- Floor, left side and right side of a vented hydraulic oil tank that holds 8 L.
- Its partner is a folded 3 mm cover with top and both ends: 330 mm long, 340 mm wide, outer bend radius 6 mm. The cover's top lies 90 mm above the tank's underside, and its ends stand on the floor.
- Datum: middle of the tank, underside. Forward and right are positive.
- Three threaded bosses, 32 mm across, go under the floor at 63, 105 and 143 mm forward, all 148 mm right. Oil needs 20 mm openings there.
- A sight glass with a 17 mm window goes in the right side, 87 mm rearward, and must show the 8 L level.
- Four welded lugs on the sides carry the tank and what stands on it: about 50 kg, with threefold shock.
- Ten a year.

Two interlocking folded pieces need far less welding than six flat ones. The shell is one blank of 3 mm S235, laser-cut with all its holes and bent up twice. It is 330 mm long, 347 mm wide outside and 90 mm high. Its sides stand 341 mm apart, so the 340 mm cover drops in with 0.5 mm a side for the weld. A shell 346 mm wide would leave the cover no play, while bends scatter by about 0.5 mm. The bolts that hold the lugs stay where they are, so the lugs' designer is asked to make each lug 0.5 mm shorter where it meets the tank. The sides' upper corners are rounded to 6 mm to follow the cover's bends, which keeps the weld gap even.

The bosses reach 164 mm from the middle. The floor's outer bend only starts at 167.5 mm, so they sit on flat sheet.

Inside, 8 L stands 8,000,000 / (324 × 341) = 72 mm deep. The sight-glass hole is centred 69 mm above the inner floor, so the level shows in the window's upper half. The 3 mm sheet also gives the lugs something solid to be welded to. The shell is welded bare. The finished tank is then powder-coated on the outside only, with its openings plugged, so that no coat spoils the welds or flakes into the oil.

The model, in CadQuery:

```python
"""Oil tank shell. The origin is the brief's datum, but x runs to the rear, so forward is negative.

The places of tank, ports, drain and sight glass are given on the whole robot; the tank's own place is subtracted from them.
"""

import cadquery as cq

OIL_TANK, OIL_TANK_AT = (330, 347, 90, 3), (-437, 0, 520)  # length, width, depth, sheet; the width gives the cover 0.5 of play a side
OIL_PORTS = [(-542, 148), (-580, 148)]
OIL_DRAIN = (-500, 148)
SIGHT_GLASS = (-350, 592)


def tank_shell(length, width, depth, t):
    """Floor and sides of a welded tank."""
    inside = (
        cq.Workplane("XY", origin=(0, 0, t))
        .box(length, width - 2 * t, depth, centered=(True, True, False))
        .edges("|X and <Z")
        .fillet(t)
    )
    return (
        cq.Workplane("XY")
        .box(length, width, depth, centered=(True, True, False))
        .edges("|X and <Z")
        .fillet(2 * t)
        .edges("|Y and >Z")
        .fillet(2 * t)
        .cut(inside)
    )


floor_holes = (
    cq.Workplane("XY")
    .pushPoints([(x - OIL_TANK_AT[0], y) for x, y in (*OIL_PORTS, OIL_DRAIN)])
    .circle(20 / 2)
    .extrude(OIL_TANK[2])
)
sight_hole = (
    cq.Workplane("XZ")
    .center(SIGHT_GLASS[0] - OIL_TANK_AT[0], SIGHT_GLASS[1] - OIL_TANK_AT[2])
    .circle(20 / 2)
    .extrude(-OIL_TANK[1])
)

result = tank_shell(*OIL_TANK).cut(floor_holes).cut(sight_hole)
```
